Labs may want to tie a 93 kg incubator to the wall behind it. Two anchor points, high on its back, give the tie something to pass through.

Requirements, measured from the middle of each anchor point on the flat back:
- Two M5 threads in the cabinet, 32 mm above and 32 mm below. Their washers are 10 mm across.
- The cabinet's side ends 13 mm to one side; the flange of the rear cover begins 21 mm to the other. The same piece serves left and right.
- The rear cover stands 76 mm out; stay within that, so the cabinet needs no more bench.
- Leave a passage of at least 35 × 20 mm for the tie, running sideways.
- Load: the hardest pull allowed on the door, 50 N, can't shift the cabinet, so the tie is there for an earthquake. With 30 kg on its shelves and in its water pan the cabinet comes to 123 kg. Take half its weight, 123 × 9.81 / 2, or about 600 N. Assume one anchor takes all of it, straight out from the back.
- No sharp corners where hands move the cabinet.
- 6,000 a year.

A hat section gives a closed loop against the cabinet from one strip. At 6,000 a year a progressive die can cut, pierce and fold it from 3 mm galvanised steel, grade S250GD, which is then tumbled and powder coated.

The hat stands 28 mm high and 44 mm wide outside, so the tie gets a passage of 38 × 25 mm. It ends well inside the cover's 76 mm. The strip is 22 mm wide: 2 mm short of the cabinet's side and 10 mm short of the cover's flange. Being symmetrical, it fits left and right.

The load sets the strip's thickness. With 600 N in the middle of the crown, taken as a beam on two supports, a 2 mm strip would see 600 × 42 / 4 = 6,300 N·mm on a section modulus of 22 × 2² / 6 = 14.7 mm³, which gives 429 MPa. Even in S250GD, a galvanised steel that yields at 250 MPa, it would be too weak by a factor of 1.7, and the commoner DX51D has no guaranteed yield. So the strip is 3 mm thick, in S250GD: 600 × 41 / 4 = 6,150 N·mm on 22 × 3² / 6 = 33 mm³ gives 186 MPa, under the yield.

Each foot has a 5.5 mm hole 10 mm from the hat's wall, so the 10 mm washer lies flat, clear of the bend. The feet's corners are rounded to 3 mm.

The model, in OpenSCAD:

```openscad
// Wall bracket.

$fn = 96;

T3 = 3;  // S250GD; 2 would yield under the tie's pull
BRACKET_PITCH = 64;
SIDES = [-1, 1];

half = BRACKET_PITCH / 2 + 10;
hat = 22;
height = 28;
width = 22;
corner_r = 3;
hole_d = 5.5;
eps = 1;

// Space below the strip, running past its ends; bends are T3 inside and 2 * T3 outside.
module underside() {
    y = hat - T3;
    z = height - T3;
    past = half + 10;
    offset(r = T3) offset(delta = -T3)
        offset(r = -2 * T3) offset(delta = 2 * T3)
            polygon([
                [-past, -10], [-past, 0], [-y, 0], [-y, z],
                [y, z], [y, 0], [past, 0], [past, -10]
            ]);
}

// A bent strip of thickness T3, lying on the underside.
module strip() {
    rotate([90, 0, 90])
        linear_extrude(width + 2 * eps, center = true)
            difference() {
                offset(r = T3) underside();
                underside();
            }
}

// Outline from above, with rounded ends and the screw holes.
module outline() {
    difference() {
        offset(r = corner_r) offset(delta = -corner_r)
            square([width, 2 * half], center = true);
        for (s = SIDES)
            translate([0, s * BRACKET_PITCH / 2])
                circle(d = hole_d);
    }
}

intersection() {
    strip();
    translate([0, 0, -eps])
        linear_extrude(height + 2 * eps)
            outline();
}
```
